Sliding into a kennel from the front, a framed divider parts two dogs; this upright forms its front or its rear edge. The front edge stands in a slot 20 mm wide and 800 mm high, the rear edge in a channel 20 mm wide inside and about 15 mm deep, and the frame must be free to rise 4 mm over a catch; a 0.6 mm sheet laps one face by 10 mm, edge members 20 mm wide and 15 mm thick join it at top and bottom, and a pull handle is welded to the front one. A dog's 200 N lean at mid-length puts up to 100 N sideways on each upright, and 4,000 are called for each year.

Height comes from the slot: 800 mm, less 4 mm of lift and 3 mm to spare, gives 793 mm.

Thickness comes from its width. A 15 mm tube with the 0.6 mm sheet on one face leaves 4.4 mm of play in 20 mm, so the divider slides freely without rattling far. The other side of the section is 20 mm, which gives the sheet its 10 mm lap with as much tube left bare for the slot and channel to bear on.

The stile is S235 tube with a 1 mm wall, the same section as the edge members, and both ends are mitred to meet them. That shuts the tube ends, which would otherwise sit open at floor level in the wet. It needs no holes, so one sawn piece serves at the front and at the rear. It is powder coated with the divider.

The model, in FreeCAD:

```python
"""Divider stile."""

import FreeCAD as App
import Part
from FreeCAD import Vector

SMALL_TUBE, CORNER = 15, 2
WALL = 1
DIVIDER_H, DIVIDER_RAIL = 793, 20


def mitre(length, w):
    points = [
        Vector(-(length + w) / 2, -w, -w),
        Vector((length + w) / 2, -w, -w),
        Vector((length - 3 * w) / 2, w, -w),
        Vector(-(length - 3 * w) / 2, w, -w),
    ]
    profile = Part.Face(Part.makePolygon(points + points[:1]))
    return profile.extrude(Vector(0, 0, 2 * w))


def rounded_bar(length, w, h, radius):
    bar = Part.makeBox(length, w, h, Vector(-length / 2, -w / 2, -h / 2))
    long_edges = [e for e in bar.Edges if e.BoundBox.XLength > length / 2]
    return bar.makeFillet(radius, long_edges)


def tube(length, w, h, wall=WALL):
    # Overlong blank, the mitres trim it to length
    blank = length + w
    outer = rounded_bar(blank, w, h, CORNER)
    bore = rounded_bar(blank, w - 2 * wall, h - 2 * wall, CORNER - wall)
    return outer.cut(bore).common(mitre(length, w))


result = tube(DIVIDER_H, DIVIDER_RAIL, SMALL_TUBE)
Part.show(result)
```
